- Job: carries one front wheel of a driverless stacker and passes its load into the chassis.
- Datum: the wheel axis, 125 mm above the floor; "behind" is towards the chassis.
- Stub axle: enters from outside with a spigot 70 mm in diameter and 11 mm long.
- Wheel: 250 × 70 mm, starting 3 mm outside this part's outer face.
- Wheel guard: an arch of 140 to 145 mm radius about the axis, standing edge-on against the outer face.
- Chassis floor: starts 90 mm behind the axis; its top is 72 mm above the floor.
- Bulkhead: 12 mm thick, front face 90 mm behind the axis, up to 795 mm above the floor, meeting the inner face.
- Load: 16.1 kN upwards at the middle of the tread, doubled for shocks.
- Stay 50 mm clear of the floor.
- 300 a year.

The wheel's load acts 3 + 35 + 7.5 = 45.5 mm outside the middle of the plate's thickness, so besides lifting it, it twists it with 16.1 kN × 45.5 mm = 733 N·m. I use one flat S355 plate of 15 mm, laser-cut. At the bulkhead it is 563 mm high, and spread over all of that the twist gives 3 × 733,000 / (563 × 15²) = 17.4 MPa, or 35 with shocks. But the axle sits low and only 90 mm ahead of the bulkhead, so the plate beside it takes most of the twist. If the lowest 221 mm, up to the top of the disc, took it all as two opposite forces, one spread over each half and so 110 mm apart, each would be 6.7 kN and bend 110 mm of plate over 90 mm: 6 × 6,700 × 90 / (110 × 15²) = 146 MPa, or 292 with shocks. S355 yields at 355.

The hole is 70.4 mm. The spigot fills 11 of the 15 mm, and the remaining 4 mm take a plug weld from inside. Round the axle the plate is a disc of 151 mm radius, so the guard's edge has 6 mm of plate outside it for a fillet weld. The disc is cut flat 55 mm above the floor.

Behind the bulkhead the plate runs on 30 mm to its full height, so that joint can be welded from behind all the way up. A foot sweeps back to 400 mm and spreads the load along the chassis floor.

The model, in CadQuery:

```python
"""Axle cheek, drawn flat. The origin is on the floor under the wheel axis: x runs towards the chassis, y up, z through the plate."""

import cadquery as cq

FLOOR = 60  # underside of the chassis floor
BASE_T = 12
BASE_TOP = FLOOR + BASE_T
BULK_X, BULK_T, BULK_TOP = 90, 12, 795  # front bulkhead
CHEEK_T = 15
WHEEL_D = 250
AXLE_Z = WHEEL_D / 2
AXLE_SPIGOT_D = 70
GUARD_R = 140
GUARD_T = 5

back = BULK_X + BULK_T + 30

web = (
    cq.Workplane("XY")
    .polyline([
        (-18, AXLE_Z), (-18, 270), (18, 618), (BULK_X, 618), (BULK_X, BULK_TOP),
        (back, BULK_TOP), (back + 40, 330), (400, BASE_TOP + 40), (400, BASE_TOP), (0, BASE_TOP),
    ])
    .close()
    .extrude(CHEEK_T)
    .edges(cq.selectors.NearestToPointSelector((18, 618, CHEEK_T / 2)))
    .fillet(10)
    .edges(cq.selectors.NearestToPointSelector((back + 40, 330, CHEEK_T / 2)))
    .fillet(200)
)

chassis = (
    cq.Workplane("XY")
    .polyline([
        (-200, -50), (400, -50), (400, BASE_TOP),
        (BULK_X, BASE_TOP), (BULK_X, FLOOR - 5), (-200, FLOOR - 5),
    ])
    .close()
    .extrude(CHEEK_T)
)

spigot = cq.Workplane("XY").center(0, AXLE_Z).circle(AXLE_SPIGOT_D / 2 + 0.2).extrude(CHEEK_T)

cheek = (
    cq.Workplane("XY")
    .center(0, AXLE_Z)
    .circle(GUARD_R + GUARD_T + 6)
    .extrude(CHEEK_T)
    .union(web)
    .cut(chassis)
    .cut(spigot)
)

result = cheek
```
